Design the fixed support for the idle side of a small robot's bending joint, opposite its servo. Measured from the joint axis, the end plate that carries it has its inner face 34 mm away and spans 18.5 mm above to 33.5 mm below the axis; its two slots, 6.2 × 3.2 mm and 3 mm deep, are centred 9 mm above and 24 mm below the axis, and nothing may stand proud of their far side. The support holds a flanged bush with a body 5.9 mm in diameter and 2.9 mm long, glued in, whose 9 mm flange faces outward. Between the servo's floor and the swinging plate outside there are 4 mm for the support and the 0.4 mm flange. Knocks put 10 N across the bush, through the middle of the swinging plate, 2 mm outward from the flange's seat; use is dry and indoors, with 100 needed a year.

Only 3.6 mm is left beside the flange, and the slots are 3.2 mm wide, so this is a flat 3 mm plate. Acrylic is laser-cut to the outline; the bush's hole is then drilled and reamed, because it sets the line of the joint.

The outline is a lopsided triangle. Its root uses the full 52 mm of the end plate for cement, and its sides run as tangents to an 11 mm nose around the axis. That leaves 8 mm of material round the 6 mm hole. The 10 N knock on the bush gives a mean of 10 / (5.9 × 2.3) = 0.7 MPa, since the hole's lead-in and the bush's chamfer each take 0.3 mm of its 2.9 mm. The knock acts 2 + 0.3 + 2.3 / 2 = 3.45 mm from the middle of that length, so tilt adds 6 × 10 × 3.45 / (5.9 × 2.3²) = 6.6 MPa at its ends, with no help from the flange counted. Together that is about 7 MPa, a tenth of acrylic's strength of about 70 MPa.

The hole is 0.1 mm larger than the bush, for the glue, and has a 0.3 mm lead-in on the flange side. Two tabs, 6 mm wide, fix the plate's position while the cement sets. They are 2.8 mm long, so they end 0.2 mm below the far face, and their tips are chamfered 0.4 mm to find the slots.

The model, in build123d:

```python
"""Body pivot plate."""

import math
from build123d import *

SIDE = 52
SHEET = 3
AXIS_LOW = 33.5  # axis to the end plate's lower edge
AXIS_HIGH = SIDE - AXIS_LOW
REACH = 34  # axis to the inner face of the end plate
NOSE_R = 11
TAB_W = 6
TAB_PITCH = 33
TAB_L, TAB_LEAD_IN = SHEET - 0.2, 0.4  # they end just under the end plate's far face
BUSH_SEAT = 6
PIVOT_LEAD_IN = 0.3
P = 2.54


def grid(columns, rows=1, across=P, up=P):
    """Centred places, column by column."""
    return [((i - (columns - 1) / 2) * across, (j - (rows - 1) / 2) * up) for i in range(columns) for j in range(rows)]


TABS = grid(1, 2, up=TAB_PITCH)  # from the middle of an end plate's edge


def arm_outline():
    """A lopsided triangle from the end plate at x = -REACH to a round nose about the axis."""
    def touch(corner, side):
        angle = math.atan2(corner[1], corner[0]) + side * math.acos(NOSE_R / math.hypot(*corner))
        return NOSE_R * math.cos(angle), NOSE_R * math.sin(angle)

    high, low = (-REACH, AXIS_HIGH), (-REACH, -AXIS_LOW)
    with BuildSketch() as outline:
        with BuildLine():
            Polyline(touch(high, -1), high, low, touch(low, 1))
            ThreePointArc(touch(low, 1), (NOSE_R, 0), touch(high, -1))
        make_face()
    return outline.sketch


def root_tabs(side):
    """The tabs on a plate's root, which lies at x = side * REACH."""
    with BuildSketch() as tabs:
        with Locations(*[(side * (REACH + TAB_L / 2), SIDE / 2 - AXIS_LOW + y) for _, y in TABS]):
            Rectangle(TAB_L, TAB_W)
        chamfer(tabs.vertices().group_by(Axis.X)[-1 if side > 0 else 0], TAB_LEAD_IN)
    return tabs.sketch


with BuildPart() as plate:
    with BuildSketch():
        add(arm_outline())
        add(root_tabs(-1))
    extrude(amount=SHEET)
    with Locations((0, 0, SHEET)):
        CounterSinkHole(BUSH_SEAT / 2, BUSH_SEAT / 2 + PIVOT_LEAD_IN, counter_sink_angle=90)

result = plate.part
```
